One fingertip design is to serve all five digits of a robot hand. It swings on the middle bone and is turned by a thin link.

From the hinge as origin, with y to the tip and x to the gripping side:
- Hinge: an M2.5 screw comes through the middle bone and clamps a bush with a 7 mm flange against this part.
- Link pin at (-1.8, -8.8): an M2 screw clamps a bush with a 5 mm flange on the opposite face.
- Reach: 22 mm from hinge to end.
- Stop: a nut 4 mm across flats on the middle bone stands at (2.7, -11.9) on a straight finger. The heel should meet it just past straight.

Nothing may stand out from either face at the hinge except that screw's head on the far side. The worst load is 3 N at the end, from a blocked thumb. Per year 5,000, without tooling.

Three newtons at 22 mm give 66 N mm at the hinge. The part is 10.5 mm wide there, less a 2.5 mm hole; in 3.5 mm sheet that is about 60 mm³ and 1 MPa. Laser-cut acrylic will do, with no mould to pay for.

Both screws run in threads tapped straight into the sheet, M2.5 at the hinge and M2 at the heel. No nut then stands out from either face. The holes are drilled in one jig, because their spacing sets how far the tip curls.

The heel is a 3 mm round about the link pin. On a straight finger its edge is 2.5 mm from the stop's centre, so it clears the nut by 0.2 to 0.5 mm and lands on it just past straight.

The gripping side is a broad 20 mm curve that runs into a 3 mm round end, so no corner digs into a held object.

The part in build123d (millimetres):

```python
"""Fingertip."""

import math
from functools import cache
from build123d import *

ACRYLIC = 3.5  # black cast sheet
TIP_L, TIP_END_R, TIP_HEEL = 22, 3, (-1.8, -8.8)
TIP_HEEL_R, TIP_FRONT = 3, [(5.4, -7.4, -4), (2.2, 1.6, 4.4), (-14, 9, 20)]


def wrap(circles):
    """A face whose edge runs counter-clockwise round circles (x, y, radius); a negative radius makes a hollow."""
    normals = [math.atan2(b[1] - a[1], b[0] - a[0]) - math.acos((a[2] - b[2]) / math.dist(a[:2], b[:2]))
               for a, b in zip(circles, circles[1:] + circles[:1])]
    runs = []
    for (x, y, r), come, go in zip(circles, normals[-1:] + normals[:-1], normals):
        turn = (go - come) % math.tau if r > 0 else -((come - go) % math.tau)
        runs.append([Vector(x + r * math.cos(come + k * turn), y + r * math.sin(come + k * turn)) for k in (0, 0.5, 1)])
    return closed(runs)


def closed(runs):
    """A face from corner points and three-point arcs, joined by straight lines."""
    with BuildSketch() as sketch:
        with BuildLine():
            for run, following in zip(runs, runs[1:] + runs[:1]):
                if len(run) == 3:
                    ThreePointArc(*run)
                if (run[-1] - following[0]).length > 1e-6:
                    Line(run[-1], following[0])
        make_face()
    face = sketch.sketch.face()
    return face if face.normal_at().Z > 0 else -face


def plate(profile, thickness, holes=()):
    """A flat piece from its profile, with holes (x, y, diameter) or (x, y, diameter, countersink)."""
    with BuildPart() as part:
        extrude(profile, thickness, dir=(0, 0, 1))
        for x, y, d, *countersink in holes:
            with Locations((x, y, thickness)):
                if countersink:
                    CounterSinkHole(d / 2, countersink[0] / 2, counter_sink_angle=90)
                else:
                    Hole(d / 2)
    return part.part


TIP_HOLES = [(0, 0, 2.5), (*TIP_HEEL, 2)]


@cache
def make_fingertip():
    circles = [(*TIP_HEEL, TIP_HEEL_R), *TIP_FRONT, (0, TIP_L - TIP_END_R, TIP_END_R)]
    return plate(wrap(circles), ACRYLIC, TIP_HOLES)


result = make_fingertip()
```
